- The gripped frame of a one-hand toggle clamp. It joins the adjusting screw to both jaws.
- Datum: x = 0 on the screw's axis, positive toward the palm; y = 0 at the outer end of the threaded bush.
- Bush: its rim is at y = 8.5, 11 mm across, with a hollow cone that slopes 20° from square to the axis (140° included); it pulls with 4.1 kN.
- Link tail: 4.7 mm radius, 3.42 mm thick, edge flat over 2.8 mm. Its centre runs from y = 13 to 36 at x = -0.88 and pushes toward +x with 1.8 kN. A 1 mm peg on one side must keep it from lifting out. It enters from the jaw end.
- Moving jaw: 6.2 mm thick, on a pin at (-4.5, 89.5), 5 mm with a 4.2 mm set end; 5.2 kN.
- Fixed jaw: root 6.4 mm thick, leaving toward the palm above y = 83. Rivets of 4.6 mm at (2, 99) and (0, 78.5); up to 5.6 kN.
- Return spring: hooks on at (1.7, 48.8), 29 N.
- Damp, dusty workshops; 100,000 a year.

The handle has to be hollow for the link and strong at its open edges, so I press it as a channel from 2.28 mm 16MnCr5. The sheet forms soft. Case hardening then gives a hard track for the tail and a strong core.

- **Width:** 6.55 mm inside, which leaves the jaw's root 0.15 mm.
- **Floor:** flat over 2.9 mm, so the tail's 2.8 mm edge doesn't ride on the corner radii.
- **Turned-in edges:** from y = 15 to 36 they leave a 3.8 mm gap. The link passes through, but its peg stays under them. Above y = 36 they run out, and from about y = 42 the channel is open, which lets the tail in.
- **Head:** the walls are deepest here, round the pivot and rivets. A slot in the back lets the fixed jaw through.
- **End:** closed in a cone of 30° to the axis (60° included) to a slit ring that seats in the bush's hollow cone for butt welding.
- **Spring:** a 2.3 mm wide tab is lanced inward from the back at 45°, so no extra piece is needed.

The model, in CadQuery:

```python
"""Fixed handle."""

from math import asin, atan2, cos, degrees, dist, radians, sin, tan
import cadquery as cq


def polar(origin, radius, angle):
    return origin[0] + radius * cos(radians(angle)), origin[1] + radius * sin(radians(angle))


def bearing(a, b):
    return degrees(atan2(b[1] - a[1], b[0] - a[0]))


A = (-4.5, 89.5)                    # moving jaw in the fixed handle
JAW_RIVETS = [(2, 99), (0, 78.5)]
PIVOT = (5, 4.2)
HOLE_PLAY = 0.1
FRAME_HOLE = 4.6                                        # the fixed jaw's plain rivets swell to fill it
ROOT_T = 6.4
FIXED_T, FIXED_R, FIXED_HALF = 2.28, 4.1, 6.1           # the floor is flat over the width of the link's edge
CHANNEL = ROOT_T + 0.15
HANDLE_W = CHANNEL + 2 * FIXED_T                        # outside
SLOT_END, SLOT_R = 74, 2            # where the fixed jaw passes through the back
LIPS = (15, 36)                     # from where to where the edges are turned right in
LIP_GAP = 3.8
TAB_ROOT, TAB_L, TAB_W, TAB_ANGLE = 56, 6, 2.3, 45      # spring tab lanced from the back
TAB_WINDOW = TAB_L + 2 * FIXED_T
BARREL_L = 8.5                      # the barrel is the threaded bush
NECK_D, NECK_ANGLE = 11, 30         # the handle's end is closed to a ring, and welded to the barrel
SEAT_ANGLE = 20                     # a hollow cone in the barrel centres that ring
BACK_SWEEP = (FIXED_HALF + 150, 48, -150)
FIXED_BACK = [BACK_SWEEP, (-139.6, 103, 150), (-1, 130, 10), (-30, 130, 10)]
FIXED_FRONT = [(-30, 70, 5), (-FIXED_HALF - 5, LIPS[1], -5), (-FIXED_HALF - 5, LIPS[0], -5), (-20, -5, 5), (FIXED_HALF - 5, -5, 5)]
FIXED_SIDE = [(12, 0, 0), (12, 104.8, 0), (5, 86.8, 18), (-1.2, 92.5, 10), (-126.2, 54, -120), (-6.2, 0, 0)]
TAB_LEAN = degrees(asin((TAB_ROOT - BACK_SWEEP[1]) / BACK_SWEEP[2]))
TAB_PLACE = cq.Plane(
    origin=(*polar(BACK_SWEEP, BACK_SWEEP[2], TAB_LEAN), 0),
    xDir=(*polar((0, 0), 1, TAB_LEAN), 0),
    normal=(0, 0, 1),
)


def outline(circles, inset=0):
    """A closed wire of arcs of the circles and the tangents between them."""
    circles = [((x, y), r - inset) for x, y, r in circles]
    pairs = list(zip(circles, circles[1:] + circles[:1]))
    ways = [bearing(a, b) - degrees(asin((rb - ra) / dist(a, b))) for (a, ra), (b, rb) in pairs]
    rim = cq.Workplane().moveTo(*polar(*circles[0], ways[0] - 90))
    for (_, (b, rb)), way, after in zip(pairs, ways, ways[1:] + ways[:1]):
        rim = rim.lineTo(*polar(b, rb, way - 90))
        if rb:
            rim = rim.tangentArcPoint(polar(b, rb, after - 90), relative=False)
    return rim.close()


def slab(circles, width=30, radius=0, inset=0):
    """The outline, that wide about the middle plane, with rounded edges."""
    half = width / 2 - inset
    body = outline(circles, inset).extrude(2 * half)
    if radius:
        body = body.faces("|Z").edges().fillet(radius - inset)
    return body.translate((0, 0, -half))


def fork_holes(point, pivot):
    """The holes of a fork for its rivet: the shank's in the front wall, the tenon's in the rear one."""
    front, rear = (cq.Workplane().moveTo(*point).circle((d + HOLE_PLAY) / 2).extrude(side * 10) for d, side in zip(pivot, (1, -1)))
    return front.union(rear)


def spring_tab():
    bend = (-2.5 * FIXED_T, 0)
    outer, inner = 2.5 * FIXED_T, 1.5 * FIXED_T
    outer_end = polar(bend, outer, -TAB_ANGLE)
    inner_end = polar(bend, inner, -TAB_ANGLE)
    return (
        cq.Workplane(TAB_PLACE)
        .workplane(offset=-TAB_W / 2)
        .moveTo(0, 0)
        .threePointArc(polar(bend, outer, -TAB_ANGLE / 2), outer_end)
        .lineTo(*polar(outer_end, TAB_L, -TAB_ANGLE - 90))
        .lineTo(*polar(inner_end, TAB_L, -TAB_ANGLE - 90))
        .lineTo(*inner_end)
        .threePointArc(polar(bend, inner, -TAB_ANGLE / 2), (-FIXED_T, 0))
        .close()
        .extrude(TAB_W)
    )


def fixed_form(front, inset=0):
    """The fixed handle's outside, or what lies inset inside it."""
    return slab(FIXED_BACK + front, HANDLE_W, FIXED_R, inset)


def neck(inset=0):
    """The cone in which the handle's end is closed, down to its seat in the barrel."""
    corner = (NECK_D / 2 - inset, BARREL_L + inset * tan(radians(NECK_ANGLE / 2)))
    far = polar(corner, 160, 90 - NECK_ANGLE)
    end = [(0, 0), (corner[0], 0)] if inset else [(0, seat(0))]
    return cq.Workplane().polyline([*end, corner, far, (0, far[1])]).close().revolve(360, (0, 0, 0), (0, 1, 0))


def seat(radius):
    """The height of the barrel's hollow cone at that radius."""
    return BARREL_L - (NECK_D / 2 - radius) * tan(radians(SEAT_ANGLE))


def fixed_channel(outside, inside, side):
    """The fixed jaw passes through a slot in the channel's back."""
    slot = (
        cq.Workplane()
        .box(15, 40, CHANNEL, centered=(False, True, True))
        .edges("|X")
        .fillet(SLOT_R)
        .translate((0, SLOT_END + 20, 0))
    )
    window = (
        cq.Workplane(TAB_PLACE)
        .center(0, -TAB_WINDOW)
        .box(3 * FIXED_T, TAB_WINDOW, TAB_W, centered=(True, False, True))
    )
    rivet_holes = cq.Workplane(origin=(0, 0, -15)).pushPoints(JAW_RIVETS).circle(FRAME_HOLE / 2).extrude(30)
    return (
        outside.cut(inside)
        .intersect(slab(side))
        .cut(slot)
        .cut(window)
        .union(spring_tab())
        .cut(fork_holes(A, PIVOT))
        .cut(rivet_holes)
    )


outside, inside = (fixed_form(FIXED_FRONT, inset).intersect(neck(inset)) for inset in (0, FIXED_T))
lip_gap = cq.Workplane(origin=(-FIXED_HALF, 0, 0)).box(2 * FIXED_HALF, 2 * LIPS[1] + 20, LIP_GAP)
handle = fixed_channel(outside, inside, FIXED_SIDE).cut(lip_gap)

result = handle
```
